Where two 400 V trunking lengths meet, an insulating body carries four floating contacts through their notched front sheets. Measure from the joint's middle, the centreline and the sheets' front face.

- Contacts: at ±7.25 and ±21.75 mm, 99.4 mm long, 9 mm wide with their clips, from 2.1 mm above the face to 12.5 mm deep. Only their middle 24 mm and the spring clips, 35.5 to 45.5 mm out, reach that top; their fingers, 4.2 mm apart, start 0.9 mm deep. A 2 mm thick keeper with 2 mm holes, 27.6 mm apart, holds each from 2 mm below its top.
- Bar tips, 4.2 mm thick, enter lengthwise, tops 6.7 mm deep.
- Rail: 1.5 mm fins midway between phases, from 3 mm deep; bar guides from 12.9 mm deep.
- Stop the next length's insulator 52 mm out, against 140 N.
- A reversed length brings a steel tab 32 to 45 mm out, 28.5 to 33.5 mm below the centreline. Block it.
- Sheet notches: at least 67 mm wide to 52 mm out, less the same tab above the centreline on a length the right way round.
- Four 10 mm spacers, on 160 x 68.2 mm, hold a cover 4.1 mm above the face. A seal fills the lowest 2.1 mm.
- Casing lips: 87.2 mm apart.

30,000 a year.

Four live contacts need separate chambers, a seal face and a key, which one moulding can combine. PBT-GF30 V0 insulates, resists flame and can be heat-staked.

A 2 mm flange, 178 x 86 mm, fills the space between seal and cover. Four shrouds hang from it, 12.6 mm wide, leaving 0.2 mm beside each fin, so solid plastic parts the phases. They end 12.5 mm deep, 0.4 mm above the bar guides. Inside they are 101 x 9.8 mm at the mouth, so the contacts can float. Slots 6.6 mm wide in their ends admit the bars.

The shrouds' ends lie 51.9 mm out and stop the next length, at 140 / 4 = 35 N each. Two ribs, 31.5 mm below the centreline, meet the tab of a reversed length.

In each chamber two posts, 2 mm long, set the keeper's height, and 1.8 mm pips pass through its holes and are headed over. The program draws the finished heads, 3.2 x 0.8 mm. Each takes 0.8 x (3.2 / 1.8)² = 2.5 mm of pip, so the mould must leave the pips straight and 4.5 mm long. Small ribs stand beside the clips. Walls taper from 1.5 to 1.3 mm for draft.

The part in FreeCAD (millimetres):

```python
"""Joint block. 

Drawn with its pips headed over. The shrouds' ends stop the next length's insulator."""

import math

import FreeCAD as App
import Part
from FreeCAD import Vector

DEPTH = 27.5
BUTT = 2  # from a cut end to the joint's middle
LIP = 9
SHEET = 0.8
BACK = LIP - DEPTH
KEY_X, KEY_LENGTH, KEY_Y = 36.5, 13, 28.5
PILLAR_X = 78
SCREW_Y = 34.1
WALL = 2
THIN = 1.5
ROOT_R = 0.5
PLAY = 0.2
PITCH = 14.5
BAR_T = 3.2
BAR_H = 9
GRIP_H = 3.3
BAR_FOOT = BACK + SHEET + THIN
BAR_TOP = BAR_FOOT + BAR_H
INSULATOR_X = 50
JOINT_W = 86
GASKET_SET = 2.1
FLANGE = (178, JOINT_W, 3)
WEB = 24
MOUTH = 6  # between the flared finger tips
POST_D = 3.2
PIP_HOLE = 2
PIP_HEAD = (3.2, 0.8)
CLASP_X = 40.5
CLASP_W = 10
SPACER_D = 10
SCREW_X = PILLAR_X + BUTT
POST_SPAN = WEB + POST_D + 2 * PLAY
BAR_YS = [(i - 1.5) * PITCH for i in range(4)]
JOINT_HOLES = [(x, y) for x in (SCREW_X, -SCREW_X) for y in (SCREW_Y, -SCREW_Y)]


def rectangle(length, width, radius, centre):
    """Wire of a level rectangle, with rounded corners if it has a radius."""
    x, y = length / 2 - radius, width / 2 - radius
    corners = [centre + Vector(*p) for p in ((x, y, 0), (-x, y, 0), (-x, -y, 0), (x, -y, 0))]
    if radius == 0:
        return Part.makePolygon(corners + corners[:1])
    arcs = [Part.makeCircle(radius, p, Vector(0, 0, 1), 90 * i, 90 * (i + 1)) for i, p in enumerate(corners)]
    edges = []
    for arc, following in zip(arcs, arcs[1:] + arcs[:1]):
        edges += [arc, Part.makeLine(arc.Vertexes[-1].Point, following.Vertexes[0].Point)]
    return Part.Wire(edges)


def tapered_block(length, width, radius, centre, height, taper):
    """Block that narrows by `taper` degrees a side from its start at `centre`; a negative height goes down."""
    inset = abs(height) * math.tan(math.radians(taper))
    start = rectangle(length, width, radius, centre)
    end = rectangle(length - 2 * inset, width - 2 * inset, max(radius - inset, 0), centre + Vector(0, 0, height))
    return Part.makeLoft([start, end], True, True)


def roots(shape, z):
    """Inside corners where walls and ribs meet a moulding's plate."""
    edges = []
    for e in shape.Edges:
        c = e.CenterOfMass
        # The plate's outline and screw holes lie further out
        if abs(c.z - z) < 0.01 and abs(c.x) < BUTT + INSULATOR_X and abs(c.y) < SCREW_Y:
            edges.append(e)
    return edges


def phase_pockets(length, roof, passes):
    """Four open shrouds that hang between the rail's fins; slots in their ends take what is `passes` thick."""
    width, mouth = PITCH - THIN - 2 * PLAY, BAR_FOOT + GRIP_H + 2 * PLAY
    slot_h = BAR_TOP + (passes - BAR_T) / 2 + PLAY - mouth
    foot = (passes + 0.6) / 2
    top = foot - slot_h / math.tan(math.radians(88.5))
    pockets = []
    for y in BAR_YS:
        shroud = tapered_block(length + 2 * THIN, width, 2.4, Vector(0, y, roof), mouth - roof, 0.5)
        cavity = tapered_block(
            length + PLAY, width - 2 * THIN + PLAY, 1, Vector(0, y, mouth), roof - mouth, 0.5
        )
        profile = Part.makePolygon([
            Vector(-length, y - foot, mouth),
            Vector(-length, y + foot, mouth),
            Vector(-length, y + top, mouth + slot_h),
            Vector(-length, y - top, mouth + slot_h),
            Vector(-length, y - foot, mouth),
        ])
        slot = Part.Face(profile).extrude(Vector(2 * length, 0, 0))
        pockets.append(shroud.cut(cavity).cut(slot))
    return pockets


flange = Part.Face(rectangle(*FLANGE, Vector(0, 0, GASKET_SET))).extrude(Vector(0, 0, WALL))
for x, y in JOINT_HOLES:
    flange = flange.cut(Part.makeCylinder(SPACER_D / 2 + PLAY, WALL + 2, Vector(x, y, GASKET_SET - 1)))

pockets = phase_pockets(2 * (BUTT + INSULATOR_X - THIN) - PLAY, GASKET_SET, MOUTH)
keys = [
    tapered_block(KEY_LENGTH, THIN, 0, Vector(x, -KEY_Y - 3, GASKET_SET), -10, 0.5)
    for x in (-BUTT - KEY_X, BUTT + KEY_X)
]
block = flange.multiFuse(pockets + keys).removeSplitter()
block = block.makeFillet(ROOT_R, roots(block, GASKET_SET))

details = []
# Ribs that keep the springs at the fingers' tips
rib_x = CLASP_X - PLAY - (CLASP_W + THIN) / 2
for x in (-rib_x, rib_x):
    for y in BAR_YS:
        details.append(tapered_block(THIN, 6, 0, Vector(x, y, GASKET_SET), -WALL, 1))
for i, (d, length) in enumerate([(POST_D, WALL), (PIP_HOLE - PLAY, WALL), PIP_HEAD]):
    for x in (-POST_SPAN / 2, POST_SPAN / 2):
        for y in BAR_YS:
            start = Vector(x, y, GASKET_SET - i * WALL)
            details.append(Part.makeCylinder(d / 2, length, start, Vector(0, 0, -1)))

result = block.multiFuse(details).removeSplitter()
Part.show(result)
```
